- For lifting a belt-worn equipment bag by hand, on and off the wearer; it isn't used for long carrying.
- Bag and contents: about 3.8 kg.
- It is sewn to the bag's top, which is flat for 192 mm along its length. Across, it is flat from 40 to 135 mm behind the front plane.
- A zip's tape ends at the 40 mm line, and the handle must not hinder it.
- The line of the handle lies 52 mm behind the front plane.
- Height available: 50 mm above the bag's top.
- Number: 40 a year, one per bag.

3.8 kg is only 37 N, so strength is no issue: 20 x 1.5 mm webbing carries it at 37 / (2 × 20 × 1.5) = 0.6 MPa. The strip is hot-cut from the roll, which seals its ends against fraying.

Width follows from the zip. At 20 mm the webbing's front edge lies 2 mm behind the tape.

The strip spans 188 mm, inside the 192 mm of flat top. Each end lies flat for 65 mm, which gives the stitching length against peeling. The middle has 23 mm more webbing than the 57 mm that it spans, and this stands up as a loop with about 25 mm clear beneath.

That is room for two or three fingers, not a whole hand. It is enough for lifting the bag and keeps the loop low.

CAD program (CadQuery, mm):

```python
"""Handle. The origin is in the middle of one end's underside: x runs along the bag's top, y up from it and z toward the bag's front."""

import math
import cadquery as cq

WEB_T = 1.5
HANDLE_HALF = 94
HANDLE_W = 20
HANDLE_RISE = [(16, 60), 14, (9, -120), 14, (16, 60)]


def step(pose, move, share=1):
    """Where a straight, or a bend (radius, turn) with left turns positive, leads from a pose (x, y, heading)."""
    x, y, heading = pose
    a = math.radians(heading)
    if isinstance(move, tuple):
        radius = math.copysign(*move)
        b = a + math.radians(move[1] * share)
        return (
            x + radius * (math.sin(b) - math.sin(a)),
            y + radius * (math.cos(a) - math.cos(b)),
            heading + move[1] * share,
        )
    return x + move * share * math.cos(a), y + move * share * math.sin(a), heading


def poses(path):
    """Place and heading at the start of a path and after each of its moves."""
    places = [(0, 0, 0)]
    for move in path:
        places.append(step(places[-1], move))
    return places


def point(pose, left):
    """The point at a distance to the left of a pose."""
    x, y, heading = pose
    a = math.radians(heading)
    return x - left * math.sin(a), y + left * math.cos(a)


def band(path, near, far, width):
    """A strip that follows a path, from near to far on its left, and is width wide along z."""
    places = poses(path)

    def trace(outline, k, end, left):
        if isinstance(path[k], tuple):
            middle = step(places[k], path[k], 0.5)
            return outline.threePointArc(point(middle, left), point(places[end], left))
        return outline.lineTo(*point(places[end], left))

    outline = cq.Workplane("XY").moveTo(*point(places[0], near))
    for k in range(len(path)):
        outline = trace(outline, k, k + 1, near)
    outline = outline.lineTo(*point(places[-1], far))
    for k in reversed(range(len(path))):
        outline = trace(outline, k, k, far)
    return outline.close().extrude(width / 2, both=True)


HANDLE_LEAD = HANDLE_HALF - poses(HANDLE_RISE)[-1][0] / 2

result = band([HANDLE_LEAD, *HANDLE_RISE, HANDLE_LEAD], 0, WEB_T, HANDLE_W)
```
